This tray carries a microplate out of a reader and over its microscope. Plates are ANSI/SLAS, 127.76 x 85.48 mm, long side along y, loaded from above by fingers or a gripper on the long sides.

Datum: plate centre; x right, y rearward. The tray sits on a guide block at (-105, 134), four M3 on 20 x 20 mm, and a drive nut, M3 at (-147, 134) and (-127, 134). An M6 transport screw enters at (-71, 134). Everything ahead of y 102 passes a slot from x -62 to 57.

A cover lies 1.1 mm below. Objective tips, 8 mm across and widening at 45 degrees, rise up to 5.4 mm above the tray's underside, under wells out to x ±31.5. A lever on top, pivoted at (40, 110), pushes the plate's rear left corner; its 4 x 18 mm spring lies at x 0, y 112 to 130.

A hand may press 10 N on the front edge. Wiped with 70% ethanol. 400 a year.

The plate needs a nest with depth, and the objectives need room below, so the tray is milled from 6061 to 6.35 mm thick.

The nest is 86.2 x 128.4 mm and 2.5 mm deep, giving the plate 0.6 to 0.7 mm of play until the lever seats it. A 45 degree lead-in guides it down, and relieved corners keep the cutter's radius out of its way. Along the long sides, gaps 84 mm long leave 5 mm beside the plate for fingers.

The ledges are bevelled 3 mm underneath. At the outer wells that gives the objective about 1.9 mm of side room at the top of its travel; square ledges would foul it by 1.1 mm.

The side bars are weakest at the recess for the lever's nose. If one bar took the whole load, 10 N x 129 mm / 30 mm³ is 43 MPa, against a yield near 276 MPa.

An arm at the rear left reaches the guide block. It begins behind y 102, so it never enters the slot. Without screw holes the tray couldn't be mounted, locked for transport or fitted with its lever, so eight go right through it: six of 3.4 mm for the M3 screws of the guide block and the drive nut, one of 6.6 mm for the transport screw, and one at (40, 110), drilled 2.5 mm and tapped M3, for the lever's pivot. The tray is tumbled and anodised black.

CAD program (FreeCAD, mm):

```python
"""Carrier."""

import FreeCAD as App
import Part
from FreeCAD import Vector

PLATE = 6.35
NEST_X = 26
NEST_Y = -272
CARRIER_W = 108
CARRIER_NOSE = 72
NEST_W, NEST_L, NEST_DEPTH, LEAD_IN = 86.2, 128.4, 2.5, 1.4
LEDGE = 3  # bevelled below for the objectives
NOTCHES_X = (-45, 45)
A1_MARK, NOSE_GAP = (48, 58), (-51, -35, 55, 76)
PUSHER_X, PUSHER_Y, PUSHER_LUG, PUSHER_SPRING_L = 66, -162, 40, 18
SCREW_X = -32
BEAM_X = -79
ARM_Y = -138
LOCK_X = -45  # transport screw
UP = Vector(0, 0, 1)


def join_arcs(arcs):
    """Closed wire through the arcs (x, y, radius, start, end, z), with straight lines between them."""
    arcs = [Part.makeCircle(r, Vector(x, y, z), UP, a0, a1) for x, y, r, a0, a1, z in arcs]
    edges = []
    for arc, following in zip(arcs, arcs[1:] + arcs[:1]):
        edges += [arc, Part.makeLine(arc.Vertexes[-1].Point, following.Vertexes[0].Point)]
    return Part.Wire(edges)


def rect(x0, x1, y0, y1, r, z=0):
    return join_arcs([
        (x1 - r, y1 - r, r, 0, 90, z),
        (x0 + r, y1 - r, r, 90, 180, z),
        (x0 + r, y0 + r, r, 180, 270, z),
        (x1 - r, y0 + r, r, 270, 360, z),
    ])


def centred_rect(w, l, r, z=0):
    return rect(-w / 2, w / 2, -l / 2, l / 2, r, z)


def ledge_outline(grow=0, z=0):
    return centred_rect(NEST_W - 2 * (LEDGE - grow), NEST_L - 4 - 2 * (LEDGE - grow), 4 + grow, z)


def prism(wire, height):
    return Part.Face(wire).extrude(Vector(0, 0, height))


# Outline
arm, half = ARM_Y - NEST_Y, CARRIER_W / 2
part = prism(rect(-half, half, -CARRIER_NOSE, arm + 16, 2), PLATE)
part = part.fuse(prism(rect(BEAM_X + SCREW_X - 17 - NEST_X, 0, arm - 16, arm + 16, 2), PLATE))
part = part.removeSplitter()
corner = Vector(-half, arm - 16, PLATE / 2)
part = part.makeFillet(8, [e for e in part.Edges if e.CenterOfMass.distanceToPoint(corner) < 0.01])

# Window with the gripper's gaps
cuts = [prism(ledge_outline(), PLATE), prism(centred_rect(CARRIER_W - 12, 84, 4), PLATE)]

# Nest with relieved corners
floor = PLATE - NEST_DEPTH
cuts.append(Part.makeBox(NEST_W, NEST_L, NEST_DEPTH, Vector(-NEST_W / 2, -NEST_L / 2, floor)))
for x in (-NEST_W / 2 + 1, NEST_W / 2 - 1):
    for y in (-NEST_L / 2 + 1, NEST_L / 2 - 1):
        cuts.append(Part.makeCylinder(2.5, NEST_DEPTH, Vector(x, y, floor)))
cuts.append(prism(rect(*NOSE_GAP, 3.25, floor), NEST_DEPTH))

# The spring's pocket, with a round-ended slot across each end
x, y = PUSHER_X - PUSHER_LUG - NEST_X, PUSHER_Y - NEST_Y
y0, y1 = y - 1.8, y + 0.3 + PUSHER_SPRING_L
pocket = join_arcs([
    (x + 2.3, y0, 1.7, -90, 90, PLATE - 4.5),
    (x + 2.3, y1, 1.7, -90, 90, PLATE - 4.5),
    (x - 2.3, y1, 1.7, 90, 270, PLATE - 4.5),
    (x - 2.3, y0, 1.7, 90, 270, PLATE - 4.5),
])
cuts.append(prism(pocket, 4.5))

# Lead-in above the nest and bevel below the ledge
cuts.append(Part.makeLoft([
    centred_rect(NEST_W, NEST_L, 1.4, PLATE - LEAD_IN),
    centred_rect(NEST_W + 2 * LEAD_IN, NEST_L + 2 * LEAD_IN, 1.4 + LEAD_IN, PLATE),
], True, True))
cuts.append(Part.makeLoft([ledge_outline(LEDGE), ledge_outline(0, LEDGE)], True, True))

# Notches and A1 mark
for x in NOTCHES_X:
    cuts.append(Part.makeCylinder(2.5, 2.5, Vector(x, -CARRIER_NOSE, 0)))
cuts.append(Part.makeCone(0, 1, 1, Vector(*A1_MARK, PLATE - 1)))

# Holes for the guide block, the drive nut, the transport screw and the lever's pivot
guide_x, nut_x = BEAM_X - NEST_X, BEAM_X + SCREW_X - NEST_X
holes = [(guide_x + dx, arm + dy, 3.4) for dx in (-10, 10) for dy in (-10, 10)]
holes += [(nut_x + dx, arm, 3.4) for dx in (-10, 10)]
holes.append((LOCK_X - NEST_X, arm, 6.6))
holes.append((PUSHER_X - NEST_X, PUSHER_Y - NEST_Y, 2.5))  # tapped M3 right through
for x, y, d in holes:
    cuts.append(Part.makeCylinder(d / 2, PLATE, Vector(x, y, 0)))

for tool in cuts:
    part = part.cut(tool)

result = part.removeSplitter()
Part.show(result)
```
